Three lamps sit deep behind a status window, and their light has to reach the window's symbols without mixing. Take the middle of the lamps' 6 mm square as x = y = 0 and the plane 0.2 mm under the window as z = 0. The lamps are at (−3, −3), (−3, 3) and (3, 3), with their faces at z −14.8 mm; they may be up to 0.5 mm off centre, and the gap to them may vary by 0.5 mm.

The cap that holds the piece has a recess with walls at x 4.8 and y ±4.8 and a floor at z −1.2. Above each lamp position the floor has a 3.3 mm hole. Opaque crossed walls, 1.2 mm thick, run between the holes down to z −13.8. The piece carries no load, and should be handled as one. 20,000 a year.

Clear polycarbonate guides light by reflection at its own surface, so a plain polished rod is enough. Each rod is 3 mm across, so a lamp 0.5 mm off centre still shines into it. It narrows by 0.5° a side toward the lamp so that it leaves the mould. It ends at z −13.8, 1 mm off the lamp, and so never touches when the gap varies.

Three loose rods would be slow to place, so they are moulded as one comb with a 1.2 mm plate that fills the recess's depth. A plate across all three would pass light from one symbol to the next. Instead, a small square hub sits on the empty fourth corner, and each rod hangs on its own 1.6 mm arm from it. No straight path then joins two rods, and the hub gives the mould a place for its gate.

CAD program (FreeCAD, mm):

```python
"""Light pipes. Each rod hangs on its own arm from a hub, so that no light runs straight from one to another."""

import math

import FreeCAD as App
import Part
from FreeCAD import Vector

RIB_DRAFT = 0.5
CHASSIS_Z = 10
CAP_Z = 26.5
WINDOW_T = 1.5
PIPE_PITCH = 6
PIPE_D = 3
PIPE_Z = CHASSIS_Z + 1  # 1 off the lamps
COMB_T, COMB_BAR, COMB_PLAY = 1.2, 1.6, 0.2
SEAT_Z = CAP_Z - WINDOW_T
COMB_Z = SEAT_Z - COMB_PLAY
*PIPES, COMB_HUB = [(x * PIPE_PITCH / 2, y * PIPE_PITCH / 2) for x, y in ((-1, -1), (-1, 1), (1, 1), (1, -1))]

comb = Part.makeBox(
    PIPE_D, PIPE_D, COMB_T, Vector(COMB_HUB[0] - PIPE_D / 2, COMB_HUB[1] - PIPE_D / 2, -COMB_T)
)
rod_length = COMB_Z - PIPE_Z - COMB_T
tip_radius = PIPE_D / 2 - rod_length * math.tan(math.radians(RIB_DRAFT))

parts = []
for x, y in PIPES:
    dx, dy = x - COMB_HUB[0], y - COMB_HUB[1]
    arm = Part.makeBox(math.hypot(dx, dy), COMB_BAR, COMB_T, Vector(0, -COMB_BAR / 2, -COMB_T))
    arm.Placement = App.Placement(
        Vector(COMB_HUB[0], COMB_HUB[1], 0),
        App.Rotation(Vector(0, 0, 1), math.degrees(math.atan2(dy, dx))),
    )
    disc = Part.makeCylinder(PIPE_D / 2, COMB_T, Vector(x, y, -COMB_T))
    rod = Part.makeCone(PIPE_D / 2, tip_radius, rod_length, Vector(x, y, -COMB_T), Vector(0, 0, -1))
    parts += [arm, disc, rod]
comb = comb.multiFuse(parts).removeSplitter()

result = comb
Part.show(result)
```
